Along a bridge girder, a cable-carrying energy chain rolls out on its own lower run and needs a bed with sides. Five beds in line make up one run, at 1,920 mm pitch; three runs a year make 15.

Measured outward from the girder's face, the chain is 80 mm wide, 50 mm high and centred at 65 mm. Each bed rests on two level arms, 800 mm either side of its middle, with an M6 thread at 115 mm. In one bed of each run, two brackets hold the chain's fixed end. Their four M6 screws form a 50 × 99 mm rectangle about the chain's centreline, 640 mm from the bed's middle. Chain and cables weigh up to 6 kg/m with both runs lying there. The air is humid, and water must not stand in the bed.

A folded channel gives floor and sides in one piece. I use 2 mm galvanised sheet, laser-cut and bent twice, which needs no paint in the humid hall.

The channel is 130 mm wide and 90 mm high. Between the bends its floor is flat for 122 mm, just enough for both end brackets to lie flat beside the chain. The sides hold both runs of the chain, so neither can wander off. The upper run glides on top of the lower one, 52 to 102 mm above the tray's underside. Sides of 45 mm would hold the lower run alone: they would end 7 mm below the upper one, which could then slide off sideways. At 90 mm they reach 38 mm up it.

Over the 1.6 m between arms, chain and tray weigh about 0.106 N/mm. With the channel's 526,000 mm⁴ that means 4 MPa and less than 0.1 mm of sag, so no third arm is needed.

Each tray is 1,918 mm long and leaves a 2 mm gap to the next. All trays get the bracket holes at both ends. One piece then fits every place and either hand, and unused holes drain the water.

The model, in CadQuery:

```python
"""Tray. The origin is the middle of its underside, 70 mm out from the girder's face; +y points away from the girder, and z up."""

import cadquery as cq

BOTH = (-1, 1)
CLEAR = {3: 3.2, 4: 4.5, 5: 5.5, 6: 6.6, 8: 9, 10: 11, 12: 13.5, 16: 17.5, 18: 18.5, 20: 22, 24: 26}
TRAY = dict(length=1920, count=5, width=130, height=90, thick=2, radius=2, off=5, arms=1600, screw=115, lap=60)  # high enough to hold the chain's upper run too
CHAIN_OFF = 65  # from the girder's face
TRAY_TAIL = 640
TAIL_BRACKET = dict(name="Tail bracket", length=80, foot=15, height=45, thick=2, holes=50, hole=9, play=0.5)
MAIN_CHAIN = dict(name="Main cross chain", width=80, height=50, link=70, radius=170, loop=2650, tail=2890, rise=376, sag=(1200, 1100))


def row(pitch, count):
    return [(k - (count - 1) / 2) * pitch for k in range(count)]


def grid(dx, dy, x=0, y=0):
    return [(x + i * dx / 2, y + j * dy / 2) for i in BOTH for j in BOTH]


def tray_holes():
    return [(x, TRAY["screw"] - TRAY["off"] - TRAY["width"] / 2) for x in row(TRAY["arms"], 2)]


def tail_screws(c, t, x=0, y=0):
    """Of the two brackets t that hold a chain's tail."""
    return grid(t["holes"], c["width"] + 2 * (t["play"] + t["hole"]), x, y)


def tray_tail_holes():
    """All trays have them; those that are not used drain it."""
    return [p for side in BOTH for p in tail_screws(MAIN_CHAIN, TAIL_BRACKET, side * TRAY_TAIL, CHAIN_OFF - TRAY["off"] - TRAY["width"] / 2)]


def folded_channel(t):
    length = t["length"] - 2
    inside = (
        cq.Workplane("XY", origin=(0, 0, t["thick"]))
        .box(length, t["width"] - 2 * t["thick"], t["height"], centered=(True, True, False))
        .edges("|X and <Z")
        .fillet(t["radius"])
    )
    return (
        cq.Workplane("XY")
        .box(length, t["width"], t["height"], centered=(True, True, False))
        .edges("|X and <Z")
        .fillet(t["radius"] + t["thick"])
        .cut(inside)
    )


tray = (
    folded_channel(TRAY)
    .copyWorkplane(cq.Workplane("XY", origin=(0, 0, TRAY["thick"])))
    .pushPoints(tray_holes() + tray_tail_holes())
    .hole(CLEAR[6])
)

result = tray
```
